Under each corner of a motion platform's top, this plate joins the block that holds two leg joints to the corner plate above. Positions are (outward from the machine's centre, across), in mm.
- Corner plate, flat, from 495 to 652 outward: M8 threads at (506, 0) and (506, ±62).
- Frame threads, M8, above the corner plate at (634, ±68).
- Joint block below, with M8 threads at (551, ±18) and (596, ±18). It is fitted first, on the bench.
- 8 mm dowels at (574, ±28) run through this plate into both neighbours and are held here.
- The customer's M12 screws come through the corner plate at (565, ±42) and (530, ±62) and may stand out up to 8 below it.
- It must not stand out past the corner plate, which is 186 wide at its outer end.
- One leg brings 13 kN, of which 9 kN is horizontal.
- 120 a year, indoors.

Two sets of screws work in opposite directions. The joint block's four go in from the top face, which then has to lie flat on the corner plate, so they are countersunk. The other five go up from below, through plain 9 mm holes outside the block.

I use 8 mm S235 plate. It takes a whole M8 countersunk head, and it is just deep enough for the tips of the customer's screws, which get 13.5 mm holes.

The horizontal load can rest on the dowels alone. It is greatest when one leg pushes while the other pulls, for then their 9,000 N each nearly add up: 18,000 N over two 8 mm pins, 100 mm², is 180 MPa. Even a soft pin, of 400 MPa steel, shears only at about 240 MPa. Their holes are reamed 0.02 mm tight so that the pins stay with this plate.

The outline is laser-cut. It follows the corner plate at the outer end and narrows to 176 mm at the inner one. The two long side edges are sloped on the mill. Mating faces and head seats stay free of powder, so the stack is clamped steel on steel.

The part in FreeCAD (millimetres):

```python
"""Block plate. Built as it is machined; it hangs the other way up."""

import math
import FreeCAD as App
import Part
from FreeCAD import Vector

HEAD_R = 556
CLEAR = {3: 3.4, 4: 4.5, 5: 5.5, 6: 6.6, 8: 9}
SUNK_HEAD = {6: 13.44, 8: 17.92}  # ISO 10642
PLATE_DOWEL_D = 8
DOWEL_TIGHT = 0.02  # the hole that keeps a pin is reamed this much under size
PLATE_CORNER_R = 3
BEVEL_ANGLE, BEVEL_H = 30, 7  # the two long side edges
FRAME_R, FRAME_T, MITRE = 652, 93, 30  # outer ends of a short side
BLOCK_PLATE_T = 8
CORNER_IN = 495
BLOCK_PLATE_SHOULDER, BLOCK_PLATE_IN_T = 620, 88
BLOCK_BOLTS, FRAME_BOLTS = [(506, 62), (506, 0)], [(634, 68)]
PAYLOAD_HOLES, PAYLOAD_CLEAR = [(565, 42), (530, 62)], 13.5  # M12, with room for the bolts' tips in the block plate: 20 deep in all
BLOCK_SCREWS, BLOCK_DOWELS = [(-5, 18), (40, 18)], [(18, 28)]
BEVEL_W = BEVEL_H / math.tan(math.radians(BEVEL_ANGLE))


def both_sides(points):
    """Points and their mirror images across the corner's centre line, in order round the outline."""
    return [*points, *((x, -y) for x, y in reversed(points) if y)]


def side_t(r):
    """Half the frame's outer width at r."""
    return FRAME_T + (FRAME_R - r) * math.tan(math.radians(MITRE))


def bevel_wedge(start, end, top):
    """What the sloped edge from start to end takes off a plate that lies to its left."""
    a, b = Vector(*start, top), Vector(*end, top)
    way = (b - a).normalize()
    inward, down = Vector(-way.y, way.x, 0) * BEVEL_W, Vector(0, 0, -BEVEL_H)
    back = a - way * (2 * BEVEL_W)
    profile = Part.makePolygon([back + inward, back - inward, back - inward + down * 2, back + inward])
    return Part.Face(profile).extrude(b - a + way * (4 * BEVEL_W))


def drill(x, y, d):
    """A cylinder that goes right through the plate at (x, y)."""
    return Part.makeCylinder(d / 2, BLOCK_PLATE_T + 2, Vector(x, y, -1))


BLOCK_PLATE_HALF = [(FRAME_R, FRAME_T), (BLOCK_PLATE_SHOULDER, side_t(BLOCK_PLATE_SHOULDER)), (CORNER_IN, BLOCK_PLATE_IN_T)]
BLOCK_PLATE_BEVELS = [both_sides(BLOCK_PLATE_HALF)[1:3], both_sides(BLOCK_PLATE_HALF)[3:5]]

corners = [Vector(x, y, 0) for x, y in both_sides(BLOCK_PLATE_HALF)]
outline = Part.makePolygon(corners + corners[:1])
plate = Part.Face(outline).extrude(Vector(0, 0, BLOCK_PLATE_T))
plate = plate.makeFillet(PLATE_CORNER_R, [e for e in plate.Edges if e.BoundBox.ZLength > BLOCK_PLATE_T / 2])
for start, end in BLOCK_PLATE_BEVELS:
    plate = plate.cut(bevel_wedge(start, end, BLOCK_PLATE_T))
for x, y in both_sides(FRAME_BOLTS + BLOCK_BOLTS):
    plate = plate.cut(drill(x, y, CLEAR[8]))
for x, y in both_sides(PAYLOAD_HOLES):
    plate = plate.cut(drill(x, y, PAYLOAD_CLEAR))
for x, y in both_sides(BLOCK_SCREWS):
    # 90 degree countersink, open at the bottom face
    plate = plate.cut(drill(HEAD_R + x, y, CLEAR[8]))
    plate = plate.cut(Part.makeCone(SUNK_HEAD[8] / 2, 0, SUNK_HEAD[8] / 2, Vector(HEAD_R + x, y, 0)))
for x, y in both_sides(BLOCK_DOWELS):
    plate = plate.cut(drill(HEAD_R + x, y, PLATE_DOWEL_D - DOWEL_TIGHT))

result = plate
Part.show(result)
```
